At each end of a servo rotor, something must keep the bonded magnets and cores from creeping along the shaft, and give the balancing machine metal to drill away. It must not short the magnets' flux.

Take the end face of the cores as datum. The shaft beyond it is 33.96 mm in diameter; under the cores it steps up to 36. The magnets reach radius 31. Around the ring, the stator's insulator starts at radius 32.4, and the nearest part along the shaft is 10.8 mm from the datum. It turns at 2,000 rpm and gets no torque to pass on. Two per motor, 10,000 a year.

Ordinary steel against the magnets' ends would lead their flux round from pole to pole, so I use stainless 304, which is practically non-magnetic and dense enough to balance with.

It is a flat ring, 61 mm outside and 4 mm thick: blanked from sheet, then bored to 34 mm. The bore leaves 0.04 mm for retaining compound on the shaft. The outside overlaps the magnets to within 0.5 mm of their crowns and stays 1.9 mm from the insulator.

The ring is 13.5 mm wide radially. A 5 mm drilling at radius 26, 2 mm deep at full diameter, takes out about 0.39 g with its 118° point, a correction of 10 g mm, and there is room for many. The point reaches 3.5 mm and leaves 0.5 mm of ring over the core, so drill no deeper. A 0.5 mm chamfer on the core side of the bore leads it onto the shaft.

The model, in CadQuery:

```python
"""Balance ring M. Its outer face lies on z = 0; the face against the cores, the datum, is at z = 4."""

import cadquery as cq

EDGE = 0.5  # lead-in chamfers
AIR_GAP = 1

bore = 64
magnet_t = 3.5
shoulder_d, ring_t = 34, 4
core_r = bore / 2 - AIR_GAP - magnet_t

r = core_r + magnet_t - 0.5
ring = (
    cq.Workplane("XY")
    .circle(r)
    .circle(shoulder_d / 2)
    .extrude(ring_t)
    .faces(">Z")
    .edges(cq.selectors.RadiusNthSelector(0))
    .chamfer(EDGE)
)

result = ring
```
